- Takes the torque of a 0.5 kW motor into the gear case that rolls a robot's forearm.
- Datum: the motor's flange face; distances run into the gear case.
- Motor shaft: 10 mm, shoulder at 6 mm, end at 20 mm, 3 mm key from 7.5 to 18.5 mm. The motor goes on last and must pull off with the gears left in place.
- Driven wheel: 110 teeth, module 0.7, 20°, profile shift −0.4, centre distance 42.7 mm, teeth from 32 to 42 mm.
- A ball bearing 627 (7 × 22 × 7) can be held in the case's cover, from 44 to 51 mm.
- The bulkhead between motor and gears has a 20 mm hole, down to 28 mm.
- 2.6 N m peak, both ways, 3,870 rpm; grease.
- The shop can't grind teeth.
- Yearly need: 2,000.

A 42.7 mm centre distance leaves 12 teeth, with a shift of +0.4 to match the wheel; this also prevents undercut. The root circle is only 7.2 mm, too small for a bore, so the gear is solid and the motor plugs into a hub behind it.

At peak the tooth load is 2.6/0.0042/cos 20° = 660 N. Hung from the motor alone, it would bend the 7 mm neck by 660 × 13.5 = 8,900 N mm, or 265 MPa, reversing each turn. A journal for the 627 bearing beyond the teeth takes most of that away.

The hub is 17 mm across, to pass the 20 mm hole. Its 10 mm socket leaves 0.3 mm past the shaft's end, and a 3 mm slot through its wall, open at the mouth, lets the key slide in and out.

Journal and neck lie under the root circle and the hub begins with a cone, so the hob has room to run out. Small teeth mean high flank pressure, hence case-hardened 16MnCr5, hobbed before hardening.

The model, in CadQuery:

```python
"""J4 pinion; J4 is the axis that rolls the forearm. The motor's flange face is z = -86, and distances into the gear case run toward -z."""

import math
import cadquery as cq

LEAD_IN = 0.5

# Sealed motor: AC servo motor 200 V 0.5 kW
MOTOR_SHAFT = 10
MOTOR_REACH = 20
MOTOR_KEY = 3

RING_PRESS = 0.01
NOSE_BEARING_BORE, NOSE_BEARING_WIDTH = 7, 7  # BEARING 627: static rating 1.37 kN; 0.42 kN at peak torque, which leaves 0.24 kN on the motor's shaft
NOSE_JOURNAL = NOSE_BEARING_BORE + 0.7 * RING_PRESS  # k5
BULKHEAD = (-114, -86)
NOSE_BOSS = -130
COUNTER_TEETH = (-128, -118)
NOSE_SEAT = NOSE_BOSS - NOSE_BEARING_WIDTH

# Involute spur teeth of 20 degrees
MODULE, TEETH, SHIFT = 0.7, 12, 0.4
BACKLASH = 0.05 * MODULE
TIP = MODULE * (TEETH + 2 + 2 * SHIFT)


def polar(radius, angle):
    return radius * math.cos(math.radians(angle)), radius * math.sin(math.radians(angle))


def teeth(z0, z1):
    """A spur gear, with a tooth on +x."""
    pressure = math.radians(20)
    base, tip = MODULE * TEETH / 2 * math.cos(pressure), TIP / 2
    root = tip - 2.25 * MODULE
    at_pitch = (math.pi / 2 + 2 * SHIFT * math.tan(pressure) - BACKLASH / MODULE) / TEETH

    def flank(radius, tooth, way):
        roll = math.acos(base / max(radius, base))
        return polar(radius, 360 * tooth / TEETH + way * math.degrees(at_pitch + math.tan(pressure) - pressure - math.tan(roll) + roll))

    middle = (base + tip) / 2
    outline = cq.Workplane("XY", origin=(0, 0, z0)).moveTo(*flank(root, 0, -1))
    for k in range(TEETH):
        outline = (
            outline
            .lineTo(*flank(base, k, -1))
            .threePointArc(flank(middle, k, -1), flank(tip, k, -1))
            .threePointArc(flank(tip, k, 0), flank(tip, k, 1))
            .threePointArc(flank(middle, k, 1), flank(base, k, 1))
            .lineTo(*flank(root, k, 1))
            .threePointArc(flank(root, k + 0.5, 0), flank(root, k + 1, -1))
        )
    return outline.close().extrude(z1 - z0)


NECK_FILLET = 1.5
HUB = 17
J4_PINION_FACE = (NOSE_BOSS, COUNTER_TEETH[1] + 0.5)
J4_DRIVE_SLOT = (4, BULKHEAD[1] - 10, MOTOR_KEY, 19)
J4_SOCKET = (BULKHEAD[1] - MOTOR_REACH - 0.3, BULKHEAD[1] - 6.3)
J4_NECK, J4_HUB_CONE = (7, J4_PINION_FACE[1], J4_SOCKET[0] - 3.2), 2  # the hob runs out over the neck and the cone

# Turned blank, with the motor's socket
neck, neck_z0, neck_z1 = J4_NECK
socket_z0, socket_z1 = J4_SOCKET
shaft = (
    cq.Workplane("XZ")
    .moveTo(0, NOSE_SEAT)
    .lineTo(NOSE_JOURNAL / 2, NOSE_SEAT)
    .lineTo(NOSE_JOURNAL / 2, NOSE_BOSS)
    .lineTo(TIP / 2 - LEAD_IN, NOSE_BOSS)
    .lineTo(TIP / 2, NOSE_BOSS + LEAD_IN)
    .lineTo(TIP / 2, neck_z0)
    .lineTo(neck / 2, neck_z0)
    .lineTo(neck / 2, neck_z1 - NECK_FILLET)
    .tangentArcPoint((neck / 2 + NECK_FILLET, neck_z1), relative=False)
    .lineTo(TIP / 2, neck_z1)
    .lineTo(HUB / 2, neck_z1 + J4_HUB_CONE)
    .lineTo(HUB / 2, socket_z1 - LEAD_IN)
    .lineTo(HUB / 2 - LEAD_IN, socket_z1)
    .lineTo(MOTOR_SHAFT / 2 + LEAD_IN, socket_z1)
    .lineTo(MOTOR_SHAFT / 2, socket_z1 - LEAD_IN)
    .lineTo(MOTOR_SHAFT / 2, socket_z0)
    .lineTo(0, socket_z0)
    .close()
    .revolve(360, (0, 0, 0), (0, 1, 0))
)

# Keyway
floor, z, width, length = J4_DRIVE_SLOT
keyway = cq.Workplane("YZ", origin=(floor, 0, z)).slot2D(length, width, 90).extrude(20)

# Tooth gaps
z0, z1 = J4_PINION_FACE
gaps = (
    cq.Workplane("XY", origin=(0, 0, z0))
    .circle(TIP / 2 + 1)
    .extrude(z1 - z0)
    .cut(teeth(z0, z1))
)

result = shaft.cut(keyway).cut(gaps)
```
